The navigation scanner of a robot needs a level seat 258 mm above the floor. Its base is 76 mm across, centred 157 mm ahead of the wheel axle, with M3 threads on a 40 mm square and a 5 × 10 mm socket pointing down 18 mm behind its centre; it weighs 190 g. Underneath, a housing's top at height 196 has M3 threads 111.5 mm ahead of the axle, 24 mm either side of the middle. In front stands a camera plate whose rear face is 200.5 mm ahead of the axle, with M3 screws coming through at height 227, 20 mm either side. Its cheeks leave 87 mm between them. A sensor up to height 204 lies under the scanner, and cables from all three devices run rearwards at about height 210. Indoor use, 300 a year.

I bridge from the housing to the camera plate with one folded strip of 1.5 mm DC01, 62 mm wide, which passes between the cheeks. The scanner weighs only 190 g, so thin sheet is enough, and the fixing at the front keeps the seat from tilting about its rear bend.

From the rear, the strip has a 14 mm foot on the housing, a wall up to height 258, the level seat and a front flange down to 218. That flange carries two clinched M3 nuts, because nobody can hold loose nuts behind the camera plate.

Four 3.4 mm holes take the scanner's screws from below, and a 14 mm hole clears its socket. A 36 × 14 mm window in the rear wall, centred at height 210, lets the three cables run straight back.

CAD program (FreeCAD, mm):

```python
"""Lidar shelf."""

import FreeCAD as App
import Part
from FreeCAD import Vector

THIN = 1.5
CLEAR = {3: 3.4, 4: 4.5, 5: 5.5, 6: 6.6}  # clearance holes
CLINCH_HOLE = {3: 4.2, 4: 5.4, 5: 6.4}  # seats of the self-clinching nuts
BASE_Z = 109
CASE_H = 87
CASE_Z = BASE_Z + CASE_H
LIDAR_X = -157
LIDAR_Z = 258
LIDAR_SCREWS = 40
LIDAR_SOCKET = 18
FACE_X = -202
SHELF_W, SHELF_Z0, SHELF_X1, SHELF_FOOT, SHELF_WINDOW, SHELF_WINDOW_Z = 62, 218, -120, 14, (36, 14), 210
SHELF_SCREWS = [(SHELF_X1 + 8.5, s * 24) for s in (-1, 1)]
FACE_SCREWS = [(s * 20, 227) for s in (-1, 1)]
SIDES = (-1, 1)


def grid(size, middle=(0, 0)):
    return [(middle[0] + i * size[0] / 2, middle[1] + j * size[1] / 2) for i in SIDES for j in SIDES]


def strip(points, t):
    """The section of sheet t thick with square bends; the metal lies to the left of the line through the points."""
    line = [Vector(x, 0, z) for x, z in points]
    ways = [(b - a).normalize() for a, b in zip(line, line[1:])]
    lefts = [Vector(-w.z, 0, w.x) for w in ways]
    shifts = [lefts[0], *(a + b for a, b in zip(lefts, lefts[1:])), lefts[-1]]
    other = [p + shift * t for p, shift in zip(line, shifts)]
    # a bend to the left has its outer corner on the line
    bends = [2 * t if left.dot(way) > 0 else t for left, way in zip(lefts, ways[1:])]
    corners = line + other[::-1]
    radii = [0, *bends, 0, 0, *(3 * t - r for r in reversed(bends)), 0]

    edges = []
    last = corners[0]
    for k in range(1, len(corners)):
        p, r = corners[k], radii[k]
        before = (p - corners[k - 1]).normalize()
        after = (corners[(k + 1) % len(corners)] - p).normalize()
        start, end = p - before * r, p + after * r
        edges.append(Part.LineSegment(last, start).toShape())
        if r:
            centre = start + after * r
            middle = centre + (p - centre).normalize() * r
            edges.append(Part.Arc(start, middle, end).toShape())
        last = end
    edges.append(Part.LineSegment(last, corners[0]).toShape())
    return Part.Face(Part.Wire(edges))


def circles(d, places, way):
    """Cutters for holes of diameter d through the sheet."""
    return [Part.makeCylinder(d / 2, THIN, Vector(*p), way) for p in places]


outside = [(SHELF_X1 + SHELF_FOOT, CASE_Z + THIN), (SHELF_X1, CASE_Z + THIN), (SHELF_X1, LIDAR_Z), (FACE_X + THIN, LIDAR_Z), (FACE_X + THIN, SHELF_Z0)]
section = strip(outside, THIN)
section.translate(Vector(0, -SHELF_W / 2, 0))
shelf = section.extrude(Vector(0, SHELF_W, 0))

up, down, inward = Vector(0, 0, 1), Vector(0, 0, -1), Vector(1, 0, 0)
holes = circles(CLEAR[3], [(x, y, CASE_Z) for x, y in SHELF_SCREWS], up)
holes += circles(CLEAR[3], [(x, y, LIDAR_Z) for x, y in grid((LIDAR_SCREWS, LIDAR_SCREWS), (LIDAR_X, 0))], down)
holes += circles(14, [(LIDAR_X + LIDAR_SOCKET, 0, LIDAR_Z)], down)
holes += circles(CLINCH_HOLE[3], [(FACE_X + THIN, y, z) for y, z in FACE_SCREWS], inward)

# the sensors' cable way
window = Part.makeBox(THIN, *SHELF_WINDOW, Vector(SHELF_X1 - THIN, -SHELF_WINDOW[0] / 2, SHELF_WINDOW_Z - SHELF_WINDOW[1] / 2))
window = window.makeFillet(4, [e for e in window.Edges if abs(e.Length - THIN) < 1e-6])

result = shelf.cut(holes + [window])
Part.show(result)
```
